- Job: close the top of a terminal guard on a drone's round power board, so that no dropped tool can bridge 58.8 V, and press two battery leads into their cradles.
- Datum: board centre; x runs along the leads.
- The guard's top is flat, 21.5 mm above the board. Its cells reach from x -11.5 to 21 and y ±24. Its cradle wall stands at x 51, y ±14.5.
- Both 7 mm leads stand 0.6 mm above the cradles and must be pressed flush.
- Two M3 screws pass down through the guard at x 51 and x -16, y 0.
- The board's rim, 58 mm from the centre, is the limit outward.
- Needed: 2,000 a year. Damp and vibration.

A flat plate does all of this, so I rout it from phenolic laminate sheet: it insulates, and it needs no mould. It is 2.5 mm thick, to press two soft leads down by 0.6 mm from a single screw between them.

The outline follows the guard. It is 48 mm wide over the cells, then tapers to 29 mm over the cradles and ends at x 56, where its rounded corners still lie inside the board's rim. At the other end it narrows round the back screw. All corners have a 3 mm radius. The two holes are 3.4 mm, free for M3. Nothing marks top or bottom, and the outline is symmetrical about x, so it can be laid on either face.

The model, in CadQuery:

```python
"""Guard lid. x and y run from the board's centre; z 0 is the lid's underside, on the guard's top, 21.5 mm above the board."""

import cadquery as cq

M3_CLEAR = 3.4
DECK_T = 2.5
BOARD_SCREW_R = 51
GUARD_BACK = -11.5
GUARD_FRONT = 21
GUARD_HALF = 24
GUARD_SCREWS = (BOARD_SCREW_R, -16)
CRADLE_HALF = 14.5

front, back = GUARD_SCREWS
side = [(back - 5, 7), (GUARD_BACK, GUARD_HALF), (GUARD_FRONT, GUARD_HALF), (front - 10, CRADLE_HALF), (front + 5, CRADLE_HALF)]
lid = (
    cq.Workplane("XY")
    .polyline(side + [(x, -y) for x, y in reversed(side)])
    .close()
    .extrude(DECK_T)
    .edges("|Z")
    .fillet(3)
    .faces(">Z")
    .workplane(origin=(0, 0, 0))
    .pushPoints([(x, 0) for x in GUARD_SCREWS])
    .hole(M3_CLEAR)
)

result = lid
```
